A tunnel inspection robot, built 60 times a year, needs a floor that closes its welded aluminium frame from below against drips and dust and carries what stands on it; x runs right and y backward from the mast's axis, z up from the ground. It joins side plates at x ±187 and end frames at y ±340, passes under wheel bearing housings whose undersides lie at z 94 (y -195), and carries an 11.2 kg battery on 3 mm rails with its foot at z 96, from y -53 to 107, held by M5 screws from below at x ±150, y -45 and 99. The front bumper's top lies at z 158 (M5 at x 0 and ±150, y -331), while the rear wheels' pivot block, 60 wide and 120 long, bolts up against z 170 with four M6 at x ±20, y 195 and 275, and pushes up with as much as 1,000 N; cooling air must leave near y -138.

The neighbours ask for three levels: low under the drives and battery, higher over the bumper, and higher still over the pivot. One 3 mm sheet of 5052-H32 gives all three with four folds. This alloy takes the 3 mm inside radius and welds well.

The low part runs from y -255 to 122 with its top at z 93, which leaves 1 mm under the bearing housings and puts the battery's 3 mm rails at the right height. The ledges' undersides lie at z 158 and 170.

The pivot block leaves only 53 mm of sheet to the rear upright and 45 mm to the end frame, so its push goes into stiff edges and not across the full 374 mm width.

All holes are cut flat, before folding. Four slots, 94 × 4 mm, let the air out. The battery's screw holes are 7 mm, which gives the M5 screws play to find their threads.

The model, in CadQuery:

```python
"""Floor pan. Low under the drives and the battery, and with a ledge at each end; the castor beam rocks under the rear one."""

import cadquery as cq

CLEAR = {3: 3.4, 4: 4.5, 5: 5.5, 6: 6.6, 8: 9}
CLINCH_HOLE = {4: 5.4, 5: 6.4, 6: 8.7}
GASKET_T = 2
HULL_W = 392
HULL_L = 700
HULL_BOTTOM = 158
HOOD_T = 2
PANEL_W = 378
PANEL_H = 202
PANEL_T = 3
PANEL_Z = 265
SCREW_EDGE, SCREW_PITCH_X, SCREW_PITCH_Z = 6, 95, 58
PANEL_SCREWS = [(k * SCREW_PITCH_X, PANEL_Z + s * (PANEL_H / 2 - SCREW_EDGE)) for s in (-1, 1) for k in (-1.5, -0.5, 0.5, 1.5)]
PANEL_SCREWS += [(s * (PANEL_W / 2 - SCREW_EDGE), PANEL_Z + k * SCREW_PITCH_Z) for s in (-1, 1) for k in (-1, 0, 1)]
HALF_L = HULL_L / 2
PLATE_T = 5
PAN_T = 3
BEND_R = 3
FRAME_X = HULL_W / 2 - HOOD_T - GASKET_T
INNER_X, INNER_Y = FRAME_X - PLATE_T, HALF_L - PANEL_T - GASKET_T - PLATE_T
FLOOR_Z = 90
FLOOR_FRONT = -255
FLOOR_BACK = 122
REAR_LEDGE = 170
FLOOR_TOP, LEDGE_TOP, REAR_TOP = FLOOR_Z + PAN_T, HULL_BOTTOM + PAN_T, REAR_LEDGE + PAN_T
TIP_NOTCH = (6, 1.5)  # in the rear ledge, under its weld: room for the tips of the lowest panel screws
BUMPER_SCREW_X = (-150, 0, 150)
BUMPER_SCREW_Y = 331
BUMPER_LEAD_X = -60
TAG_X = 107
TAG_FRONT = -318
TAG_L = 50
TAG_SCREW = 13
TAG_Y = TAG_FRONT + TAG_L / 2 + 3
READER_X = -115
FLOOR_SENSOR_Y = -138
READER_SCREWS = [(-TAG_X + s * TAG_SCREW, FLOOR_SENSOR_Y) for s in (-1, 1)]
FILTER_SCREWS = [(s * 58, FLOOR_SENSOR_Y) for s in (-1, 1)]
BUSH_HOLE = 12
AIR_SLOTS = (4, 94, 4, 8)
READER_LEAD = (READER_X - 25, FLOOR_SENSOR_Y)
BUSHES = [(BUMPER_LEAD_X, -BUMPER_SCREW_Y), (BUMPER_LEAD_X, BUMPER_SCREW_Y), READER_LEAD]
CASTOR_Y = 235
FORK_SCREWS = [(i * 20, k * 40) for i in (-1, 1) for k in (-1, 1)]
BATTERY_Y = 27
PACK_SCREWS = [(i * 150, k * 72) for k in (-1, 1) for i in (-1, 1)]
PACK_HOLE = 7
STRAP_Y = (-63, 130)
STRAP_FOOT = 24
STRAP_SCREWS = [(s * 110, y + k * (STRAP_FOOT - 8)) for y, k in zip(STRAP_Y, (-1, 1)) for s in (-1, 1)]
ELECTRONICS_Y = 235
LEDGE_UNITS = {"Edge relay": ((44, 60, 24), [(-110, -295)], 44)}
MOUNTS = [(s * 143, ELECTRONICS_Y + k * 60) for s in (-1, 1) for k in (-1, 1)]


def unit_screws(units):
    return [(x, y + s * pitch / 2) for _, places, pitch in units.values() for x, y in places for s in (-1, 1)]


# The bent sheet: upper side from front to rear, then the lower side back again
front, back = FLOOR_FRONT + PAN_T, FLOOR_BACK - PAN_T
upper = [(-INNER_Y, LEDGE_TOP), (front, LEDGE_TOP), (front, FLOOR_TOP), (back, FLOOR_TOP), (back, REAR_TOP), (INNER_Y, REAR_TOP)]
lower = [(INNER_Y, REAR_LEDGE), (FLOOR_BACK, REAR_LEDGE), (FLOOR_BACK, FLOOR_Z), (FLOOR_FRONT, FLOOR_Z), (FLOOR_FRONT, HULL_BOTTOM), (-INNER_Y, HULL_BOTTOM)]
pan = cq.Workplane("YZ", origin=(-INNER_X, 0, 0)).polyline(upper + lower).close().extrude(2 * INNER_X)

inside = [upper[2], upper[3], lower[1], lower[4]]
outside = [upper[1], upper[4], lower[2], lower[3]]
for corners, radius in ((inside, BEND_R), (outside, BEND_R + PAN_T)):
    for y, z in corners:
        pan = pan.edges("|X").edges(cq.selectors.NearestToPointSelector((0, y, z))).fillet(radius)

# Round holes, drilled from above
top = cq.Workplane("XY", origin=(0, 0, REAR_TOP))
bumper_screws = [(x, s * BUMPER_SCREW_Y) for x in BUMPER_SCREW_X for s in (-1, 1)]
tag_screws = [(TAG_X + s * 2 * TAG_SCREW, TAG_Y) for s in (-1, 1)]
for points, d in (
    (bumper_screws + STRAP_SCREWS, CLEAR[5]),
    (MOUNTS + tag_screws + unit_screws(LEDGE_UNITS), CLEAR[4]),
    ([(x, CASTOR_Y + y) for x, y in FORK_SCREWS], CLEAR[6]),
    (READER_SCREWS + FILTER_SCREWS, CLINCH_HOLE[4]),
    (BUSHES + [(TAG_X, TAG_Y)], BUSH_HOLE),
    ([(x, BATTERY_Y + y) for x, y in PACK_SCREWS], PACK_HOLE),
):
    pan = pan.copyWorkplane(top).pushPoints(points).hole(d)

# Notches in the rear edge
pan = (
    pan.copyWorkplane(top)
    .pushPoints([(x, INNER_Y) for x, z in PANEL_SCREWS if z < REAR_TOP])
    .rect(TIP_NOTCH[0], 2 * TIP_NOTCH[1])
    .cutBlind(-PAN_T)
)

# Air slots
pan = (
    pan.copyWorkplane(cq.Workplane("XY", origin=(0, FLOOR_SENSOR_Y, FLOOR_TOP)))
    .rarray(1, AIR_SLOTS[3], 1, AIR_SLOTS[0])
    .slot2D(*AIR_SLOTS[1:3])
    .cutBlind(-PAN_T)
)

result = pan
```
